Please design the floor of a robot's shoulder housing. It joins the turning spindle to two upright side plates that carry the arm and four motors.

Datum: the spindle's axis, x forward, and the floor's underside. The spindle is 25 mm in diameter, with a 31 mm shoulder under the floor and a 38 mm lock nut above. Its key is 4 mm wide, stands 1.5 mm proud and faces forward. The side plates are 4 mm thick, with inner faces 164 mm apart, and run from x = -206.5 to 46.5 mm. They must stand square and in line.

A fixed post on the base, 33 mm from the axis, ends 2 mm below the floor; the floor must carry whatever meets it, at 133 N. A lead bracket takes two M3 screws at x = -21.9, y = -39 and -27. The rear cover, whose inner face is at x = -205, takes two at y = ±55.

Allow 35 N m of tipping. Indoors, 150 a year.

The side plates and the spindle meet this plate at its edges and its bore, so those set its thickness. I cut it from 8 mm 6061-T6 plate, 251.5 x 164 mm. Each long edge has five M4 threads, 10 mm deep, and the 8 mm leaves 2 mm of metal above and below them.

Screws alone wouldn't place the side plates, so each edge also has two reamed holes for 4 mm dowels, 170 mm apart. The bore is reamed to 25 mm and broached for the key, with a small chamfer underneath to clear the corner of the spindle's shoulder.

Across the bore 139 mm of width is left. Tipping gives a mean bending stress there of 35,000 / (139 x 8² / 6) = 24 MPa, which is low for this alloy.

A threaded M6 hole, 33 mm in front of the axis, takes a screw whose head hangs down to meet the post. The bracket's and cover's M3 threads are cut straight into the plate.

The part in CadQuery (millimetres):

```python
"""Shoulder floor."""

import cadquery as cq

LEAD = 0.5  # lead-in chamfer
SEAT = 0.02  # a reamed hole under its dowel (N6)
PITCH = {2: 0.4, 3: 0.5, 4: 0.7, 5: 0.8, 6: 1}  # coarse threads
KEY_W = 4
KEY_WAY = 1.8
DOWEL_D = 4
DOWEL_L = 10
P_CLIP_D = 15
P_CLIP_T = 1.4
ANCHOR_Y = (-44, -22, -8)
ANCHOR_FOOT = 19
HOUSING_PCD = 66
SPINDLE_D = 25
CHEEK_Y = 82
CHEEK_T = 4
TURRET_T = 8
TURRET_X = (-205, 46.5)
TURRET_SCREW_X, TURRET_DOWEL_X = (-190, -130, -70, -15, 35), (-160, 10)
REAR_SCREW_Y = 55
SIDES = (1, -1)


def drilled(body, plane, points, d, depth):
    return body.copyWorkplane(cq.Workplane(plane)).pushPoints(points).hole(d, depth)


def tapped(body, plane, points, d, depth):
    """A blind thread, and the tap drill's hole beyond it."""
    body = drilled(body, plane, points, d, depth)
    return drilled(body, plane, points, d - PITCH[d], depth + 3 * PITCH[d])


def reamed(body, plane, points, d, depth):
    """A blind seat for a dowel, and the drill's hole beyond it."""
    body = drilled(body, plane, points, d - SEAT, depth)
    return drilled(body, plane, points, d - 0.2, depth + 0.5)


ANCHOR_X = -P_CLIP_D / 2 - P_CLIP_T


def anchor_screws():
    return [(ANCHOR_X - ANCHOR_FOOT + 6, y) for y in (ANCHOR_Y[0] + 5, ANCHOR_Y[1] - 5)]


top = cq.Plane(origin=(0, 0, TURRET_T), xDir=(1, 0, 0), normal=(0, 0, 1))
rear = cq.Plane(origin=(TURRET_X[0], 0, TURRET_T / 2), xDir=(0, 1, 0), normal=(-1, 0, 0))

floor = cq.Workplane("XY", origin=(TURRET_X[0], 0, 0)).box(
    TURRET_X[1] - TURRET_X[0], 2 * CHEEK_Y, TURRET_T, centered=(False, True, False)
)
floor = drilled(floor, top, [(0, 0)], SPINDLE_D, TURRET_T)
floor = floor.faces("<Z").edges("%CIRCLE").chamfer(LEAD)
keyway = cq.Workplane("XY").box(SPINDLE_D / 2 + KEY_WAY, KEY_W, TURRET_T, centered=(False, True, False))
floor = floor.cut(keyway)
floor = drilled(floor, top, [(HOUSING_PCD / 2, 0)], 6, TURRET_T)  # the stop screw
floor = drilled(floor, top, anchor_screws(), 3, TURRET_T)
for s in SIDES:
    side = cq.Plane(origin=(0, s * CHEEK_Y, TURRET_T / 2), xDir=(1, 0, 0), normal=(0, s, 0))
    floor = tapped(floor, side, [(x, 0) for x in TURRET_SCREW_X], 4, 10)
    floor = reamed(floor, side, [(x, 0) for x in TURRET_DOWEL_X], DOWEL_D, DOWEL_L - CHEEK_T + 1)
floor = tapped(floor, rear, [(s * REAR_SCREW_Y, 0) for s in SIDES], 3, 8)

result = floor
```
